The left wall of a vacuum oven's cabinet has a service opening to the electrics, and its cover needs a seat. With y from the cabinet's front and z from the bench, the opening runs from y 22 to 358 and z 66 to 348. Wall and cover are both 0.91 mm thick and must be flush outside. The cover leaves gaps of 0.8 mm at the sides and the bottom and 2 mm at the top, through which nothing may reach the wiring. Two 3.5 mm tapping screws hold it at y 73 and 307, z 339. Its lower edge hooks behind the wall with a tongue, y 50 to 330 and z 61 to 85, which is tipped in first. A reinforcing plate on the wall's inner face begins at z 363. The cover weighs 0.7 kg. Leave the opening as free for hands as you can. Quantity: 2,000 a year.

A flat frame behind the wall puts the cover flush, since wall and cover are equally thick. I cut it by laser from 0.91 mm DC01, spot-weld it inside the wall and powder-coat it.

It is an upside-down U. A lower bar would lie in the way of the cover's tongue, which hooks behind the wall there; the tongue leaves 21 mm free at each end. There a 0.8 mm gap under the cover is open to the wiring: too narrow for a finger or a screwdriver, but not for a thin wire. Feet on the frame would not quite close it, since they would lie in the tongue's plane and have to stay clear of its ends. I therefore ask the cover's designer to lengthen the cover downward by 0.8 mm, to a height of 280 mm, so that it stands on the opening's lower edge, and to slot its two screw holes upright by 1 mm, so that they still meet the holes in the frame. The frame suits that cover without a lower bar, but only with that cover is the wiring closed off. The frame laps 12 mm behind the wall for the welds, and its top edge stays 3 mm below the reinforcing plate. At the sides it shows 7 mm inside the opening, enough to close the 0.8 mm gaps. At the top it shows 17 mm, because the screws sit 9 mm below the opening's edge and need metal under them. Their holes are 2.7 mm. An opening 322 mm wide and 265 mm high stays free.

CAD program (OpenSCAD, mm):

```openscad
// Cover ledge. Behind the top and sides of the opening: the cover lies on it, flush with the wall

$fn = 96;

SIDES = [-1, 1];
GA20 = 0.91;
PILOT = 2.7;  // for 3.5 tapping screws
COVER_Y = [22, 358];
COVER_Z = [66, 348];
LEDGE_LAP = 12;
LEDGE_SIDE = 7;
LEDGE_TOP = 17;
COVER_MID = (COVER_Y[0] + COVER_Y[1]) / 2;
COVER_W = COVER_Y[1] - COVER_Y[0];
COVER_H = COVER_Z[1] - COVER_Z[0];
COVER_SCREWS = [for (s = SIDES) [COVER_MID + s * 117, 339]];
CORNER_R = 3;
eps = 0.01;

// Rounds the inner corners, then the outer ones
module fillet_corners(r) {
    offset(r = r) offset(delta = -r)
        offset(r = -r) offset(delta = r)
            children();
}

module outline() {
    translate([COVER_MID, COVER_Z[0]])
        difference() {
            translate([-COVER_W / 2 - LEDGE_LAP, 0])
                square([COVER_W + 2 * LEDGE_LAP, COVER_H + LEDGE_LAP]);
            translate([-COVER_W / 2 + LEDGE_SIDE, -eps])
                square([COVER_W - 2 * LEDGE_SIDE, COVER_H - LEDGE_TOP + eps]);
        }
}

module ledge() {
    rotate([90, 0, 90])
        linear_extrude(height = GA20)
            difference() {
                fillet_corners(CORNER_R) outline();
                for (p = COVER_SCREWS)
                    translate(p) circle(d = PILOT);
            }
}

ledge();
```
